Front roller of a small robot's track.

- Datum: the roller's axis and the middle of its width.
- It guides two rubber rings of 3 mm round cord, 3 mm either side of the middle, with the cord centre at 18.5 mm radius. The floor is 20 mm below the axis, and only the rings may touch it.
- It turns on a fixed 3 mm screw between two cheeks that are 16.5 mm apart.
- The rings pull it back with about 9 N; the robot's weight adds less than 1 N.
- About 90 rpm, for 3 hours at a time, indoors on dusty floors, without lubrication.
- Needed: 400 a year. Schools must be able to make spares themselves.

At 9 N and 90 rpm a ball bearing isn't needed. On a 3 mm screw and a length of 15.5 mm the pressure is 9 / (3 x 15.5) = 0.2 MPa, so the roller is a plain PLA disc that runs straight on the screw.

The bore is 3.4 mm, loose enough to turn freely as printed and to let dust pass. Some wobble comes with it, and the rings tolerate that. A width of 15.5 mm leaves 1 mm of end play between the cheeks.

The rim is 37.5 mm across, so the rings stand 1.25 mm proud and the disc stays off the floor. The grooves are cut to 1.6 mm radius for the 3 mm cord, with 45 degree flanks that guide a ring back in. Printed with the axis upright, bore and grooves come out round and need no supports.

CAD program (build123d, mm):

```python
"""Idler. Its axis is z; z = 0 is an end face, so the middle of its width is at z = 7.75."""

from math import radians, sin
from build123d import *

M3_CLEAR = 3.4
LEAD_IN = 0.4
CORD = 3
GROOVE_R = 1.6
RING_PITCH = 6
IDLER_Z = 20
IDLER_PITCH_R = IDLER_Z - CORD / 2
IDLER_D, IDLER_W = 37.5, 15.5
SIDES = (1, -1)


def ring_grooves(pitch_r, middle):
    """Sections of two grooves for 3 mm O-ring cord, with 45 degree flanks; x is the radius."""
    centre, reach = pitch_r - CORD / 2 + GROOVE_R, GROOVE_R * sin(radians(45))
    with BuildSketch(mode=Mode.PRIVATE) as sketch:
        for side in SIDES:
            z = middle + side * RING_PITCH / 2
            with BuildLine():
                ThreePointArc((centre - reach, z - reach), (centre - GROOVE_R, z), (centre - reach, z + reach))
                Polyline((centre - reach, z + reach), (centre + 0.65, z + 2 * reach + 0.65), (centre + 2, z + 2 * reach + 0.65),
                         (centre + 2, z - 2 * reach - 0.65), (centre + 0.65, z - 2 * reach - 0.65), (centre - reach, z - reach))
            make_face()
    return sketch.sketch


with BuildPart() as idler:
    with BuildSketch(Plane.XZ) as section:
        with Locations((M3_CLEAR / 2, 0)):
            Rectangle((IDLER_D - M3_CLEAR) / 2, IDLER_W, align=(Align.MIN, Align.MIN))
        chamfer(section.vertices(), LEAD_IN)
        add(ring_grooves(IDLER_PITCH_R, IDLER_W / 2), mode=Mode.SUBTRACT)
    revolve(axis=Axis.Z)

result = idler.part
```
